Three identical short shafts carry the drive through a robot's wrist. Each has a mitre gear on one end, and on the other a belt pulley or a reducer's wave generator. Distances run from the point where the mating gears' axes meet.

- Mitre gear: bore 8 mm, back face at 21 mm, 2 × 2 × 10 key.
- Ball bearings 10 × 22 × 6 at 35–41 and 52–58 mm; their inner rings measure 13.8 mm outside.
- Lip seal 10 × 19 × 7 at 42–49 mm. Its track needs 45 HRC.
- A 10 × 1 circlip holds the outer bearing.
- Pulley or wave generator: bore 8 mm, between 60.5 and 80 mm, 2 × 2 × 16 key. The wave generator is kept on by an M3 end screw.
- Torque up to 1.4 N m; belt pull 150 N at 74 mm.
- Gear end in grease, pulley end dry.
- 900 a year.

One shape serves all three places if the far end suits both pulley and wave generator, so every shaft gets the M3 thread in its end. It is turned from 42CrMo4, which can be induction hardened under the seal and then ground.

The shaft runs from 9 to 80 mm. A 13 mm collar between 21 and 35 mm takes the gear's thrust on one side and the bearing on the other, and stays below the 13.8 mm inner ring. From there one 10 mm diameter carries both bearings and the seal, ground in a single plunge. The circlip groove starts at 58 mm, right behind the outer bearing.

Both ends are 7.98 mm thick, with key seats 1.2 mm deep. At the M3 thread 1.3 mm of steel remains under the key. Taken as only 6 mm thick, the shaft sees 16 × 1,400 / (π × 6³) = 33 MPa in torsion. Where the key seat starts, at 62 mm, belt pull bends it by 150 × 12 = 1.8 N m, or 85 MPa on the same 6 mm.

The part in CadQuery (millimetres):

```python
"""Bevel shaft."""

import math
import cadquery as cq

TAP_DRILL = {3: 2.5}


def key_seat(key, shaft, z):
    """A parallel key, DIN 6885 A, sunk into the side toward +x of a shaft along z."""
    width, length, sunk = key
    return (
        cq.Workplane("YZ", origin=(shaft / 2 - sunk, 0, z))
        .rect(width, length)
        .extrude(sunk + 0.1)
        .edges("|X")
        .fillet(width / 2 - 0.01)
    )


BEARING_BORE, BEARING_WIDTH = 10, 6  # BEARING 6900
JOURNAL = BEARING_BORE + 0.005  # The shaft that grips the inner ring: k5

SMALL_KEY, TIP_KEY = (2, 10, 1.2), (2, 16, 1.2)  # width, length, sunk
GEAR_BORE, GEAR_BACK = 8, 21
GEAR_KEY_Z = GEAR_BACK - 1 - SMALL_KEY[1] / 2
SHAFT_BEARINGS, SHAFT_SHOULDER, SHAFT_END, SHAFT_COLLAR, SHAFT_TIP = (35, 52), 60.5, 80, 13, 8
SHAFT_START = 9
CIRCLIP_GROOVE = (9.6, 1.1)
TIP_KEY_Z = 70
TIP = SHAFT_TIP - 0.02
CIRCLIP_Z = SHAFT_BEARINGS[1] + BEARING_WIDTH
CHAMFER, COLLAR_CHAMFER = 0.5, 0.3
END_TAP = 3

# A wrist shaft: the gear's seat, a collar, the plunge-ground seat of bearings and seal with a circlip groove, the seat of a pulley or wave generator.
gear_r, collar_r, journal_r, tip_r = (GEAR_BORE - 0.02) / 2, SHAFT_COLLAR / 2, JOURNAL / 2, TIP / 2
groove_r = CIRCLIP_GROOVE[0] / 2
shaft = (
    cq.Workplane("XZ")
    .polyline([
        (0, SHAFT_START),
        (gear_r - CHAMFER, SHAFT_START),
        (gear_r, SHAFT_START + CHAMFER),
        (gear_r, GEAR_BACK),
        (collar_r - COLLAR_CHAMFER, GEAR_BACK),
        (collar_r, GEAR_BACK + COLLAR_CHAMFER),
        (collar_r, SHAFT_BEARINGS[0] - COLLAR_CHAMFER),
        (collar_r - COLLAR_CHAMFER, SHAFT_BEARINGS[0]),
        (journal_r, SHAFT_BEARINGS[0]),
        (journal_r, CIRCLIP_Z),
        (groove_r, CIRCLIP_Z),
        (groove_r, CIRCLIP_Z + CIRCLIP_GROOVE[1]),
        (journal_r, CIRCLIP_Z + CIRCLIP_GROOVE[1]),
        (journal_r, SHAFT_SHOULDER - CHAMFER),
        (journal_r - CHAMFER, SHAFT_SHOULDER),
        (tip_r, SHAFT_SHOULDER),
        (tip_r, SHAFT_END - CHAMFER),
        (tip_r - CHAMFER, SHAFT_END),
        (0, SHAFT_END),
    ])
    .close()
    .revolve(360, (0, 0, 0), (0, 1, 0))
)

# Tapped hole, drilled deeper than the thread and ending in the drill's point.
thread_r, drill_r = END_TAP / 2, TAP_DRILL[END_TAP] / 2
depth, drilled = 2.5 * END_TAP, 3 * END_TAP
point = drill_r / math.tan(math.radians(70))
tap = (
    cq.Workplane("XZ", origin=(0, 0, SHAFT_END))
    .polyline([
        (0, 0),
        (thread_r, 0),
        (thread_r, -depth),
        (drill_r, -depth),
        (drill_r, -drilled),
        (0, -drilled - point),
    ])
    .close()
    .revolve(360, (0, 0, 0), (0, 1, 0))
)

result = (
    shaft
    .cut(key_seat(SMALL_KEY, GEAR_BORE, GEAR_KEY_Z))
    .cut(key_seat(TIP_KEY, SHAFT_TIP, TIP_KEY_Z))
    .cut(tap)
)
```
